Two live charging strips at the back of a delivery robot must be carried and kept apart from each other and from the steel behind them. The strips are brass, 54 × 10 × 4 mm, level, one above the other with centres 24 mm apart, each with M4 threads at its middle and 16 mm to either side. Counted from the point midway between them, the steel bracket behind has an opening 46 mm wide and 38 mm high, and M4 threads 29 mm to each side. A ring terminal, 8 mm across with its barrel bent back 7 mm off centre, is screwed to the rear of each strip's middle. The shell's window around it all is 72 × 46 mm with 6 mm corners. They carry 4 A at up to 29 V; the robot, 78 kg loaded, backs onto sprung contacts at 0.1 m/s. Yearly need: 1,000.

The part has to insulate, take a bump and hold screws. Acetal sheet does all three and takes up hardly any mop water. It is flat, so it is laser-cut from 6 mm sheet and needs no mould for 1,000 a year.

At 70 × 44 mm with 5 mm corners it fills the shell's window with a 1 mm gap, and overlaps the bracket's opening by 12 mm at each side and 3 mm above and below. Two 4.5 mm holes, 29 mm from the middle, take the screws into the bracket.

Four more holes let screws from behind pull the strips on, so no screw head stands where the dock's contacts touch. Behind each strip's middle a slot of 21 × 9.6 mm lets the terminal lie on bare brass: the joint is metal on metal and doesn't loosen as plastic creeps. The slot is narrower than the 10 mm strip, so it stays covered from outside.

CAD program (CadQuery, mm):

```python
"""Contact holder."""

import cadquery as cq

CLEAR = {2.9: 3.4, 3: 3.4, 4: 4.5, 4.2: 4.5, 5: 5.5, 6: 6.6, 10: 10.5}  # clearance holes, ISO 273
HOLDER = (70, 44, 6)
CONTACT_PITCH = 24
CONTACT_SCREW_X, HOLDER_SCREW_X, LUG_WINDOW = 16, 29, (21, 9.6)
SIDES = (-1, 1)


result = (
    cq.Workplane("XY")
    .box(*HOLDER, centered=(True, True, False))
    .edges("|Z")
    .fillet(5)
    .faces(">Z")
    .workplane(origin=(0, 0, HOLDER[2]))
    .pushPoints([(a * CONTACT_SCREW_X, b * CONTACT_PITCH / 2) for a in SIDES for b in SIDES] + [(s * HOLDER_SCREW_X, 0) for s in SIDES])
    .hole(CLEAR[4])
    .pushPoints([(0, s * CONTACT_PITCH / 2) for s in SIDES])  # each lead's terminal lies on the bare contact
    .slot2D(*LUG_WINDOW)
    .cutThruAll()
)
```
